A robot presses four plastic trims at a time. This part holds them in place on a base that one person lifts out by hand. Sizes are from the centre of the base's top face, x to the right, y to the rear.

- Trims: flat ABS V's, 3 mm thick, corner radius 3. Tips 22 mm wide at y = ±155, centred on x = -174, -74, 26 and 126. At y = 0 each spans 30 to 62 mm right of its tip line.
- Base: 452 x 370 mm, 10 mm thick. M3 threads go through it at x = -188, -94, 0, 94 and 188 on y = ±172, and at (-188, 0) and (192, ±118). Two bush heads, 16 mm across and 9 mm high, stand at (-36, ±160). Handle legs leave x = ±213 free.
- Light beams along y pass 11.75 mm above the base, 43 mm right of each tip line. A seated trim leaves them clear; one lying loose on top breaks them.
- Load: 10 N from a sliding tip, 20 N from a pad at each apex.
- Trims must not be scratched and must lift out by finger.
- Mass: 3 kg at most.
- 100 a year.

Acetal is kind to the ABS and light: 412 x 370 x 10 mm with its nests weighs about 2.0 kg, where aluminium would come to some 3.7. A router cuts nests, recesses and outline in one set-up, so the nests keep their pitch; the holes are drilled in a jig.

The nests are 3 mm deep, so a seated trim is flush at 10 mm, 1.75 mm under the beam. A loose one fills 10 to 13 mm and breaks it. Play is 0.3 mm at the ends and 0.2 to 0.4 mm along the slanting sides, with corners of 3.3 mm radius that a 6 mm cutter can reach.

A finger slot of 60 x 20 mm, 7 mm deep, crosses each apex. The trim bridges 20 mm there under the pad, which 3 mm ABS bears easily at 20 N.

Thirteen sunk M3 screws hold the plate flat. Two 17 mm holes clear the bush heads. Each nest also has a shallow setting line and eight 5 mm holes beside it.

The model, in CadQuery:

```python
"""Nest plate."""

import cadquery as cq

TOOL_PITCH, TOOLS = 100, range(4)
NEST_PLATE = (412, 370, 10)
NEST_X = [-174 + k * TOOL_PITCH for k in TOOLS]
VEE = dict(half=155, tip=11, apex=(30, 62), t=3, play=0.3, r=3)
FINGER, FINGER_X, FINGER_DEPTH = (60, 20), 44, 7
VENTS = [(x, k * y) for x, y in ((-8, 118), (33, 118), (12, 38), (63, 38)) for k in (-1, 1)]
SCRIBE_X, SCRIBE = 50, (1.5, 0.3)
NEST_SCREWS = [(x, y) for x in (-188, -94, 0, 94, 188) for y in (-172, 172)] + [(-188, 0), (192, -118), (192, 118)]
CLEAR, COUNTERBORE, SUNK = 3.4, 6, 3.4  # M3
LOCATORS, LOCATOR_HEAD = [(-36, -160), (-36, 160)], 16


def vee(x, z, play):
    """The outline of a workpiece, or with play that of its nest."""
    tip, half = VEE["tip"] + play, VEE["half"] + play
    near, far = VEE["apex"]
    corners = [(x - tip, -half), (x + tip, -half), (x + far + play, 0), (x + tip, half), (x - tip, half), (x + near - play, 0)]
    return (
        cq.Workplane("XY", origin=(0, 0, z))
        .polyline(corners)
        .close()
        .extrude(VEE["t"])
        .edges("|Z")
        .fillet(VEE["r"] + play)
    )


length, width, t = NEST_PLATE
plate = (
    cq.Workplane("XY", origin=(0, 0, t))
    .rect(length, width)
    .extrude(-t)
    .edges("|Z")
    .fillet(8)
)
for x in NEST_X:
    plate = plate.cut(vee(x, t - VEE["t"], VEE["play"]))

result = (
    plate
    # setting line
    .pushPoints([(x + SCRIBE_X, 0) for x in NEST_X])
    .rect(SCRIBE[0], width)
    .cutBlind(-SCRIBE[1])
    .pushPoints([(x + FINGER_X, 0) for x in NEST_X])
    .slot2D(*FINGER)
    .cutBlind(-FINGER_DEPTH)
    .pushPoints([(x + dx, y) for x in NEST_X for dx, y in VENTS])
    .hole(5)
    .pushPoints(NEST_SCREWS)
    .cboreHole(CLEAR, COUNTERBORE, SUNK)
    .pushPoints(LOCATORS)
    .hole(LOCATOR_HEAD + 1)
)
```
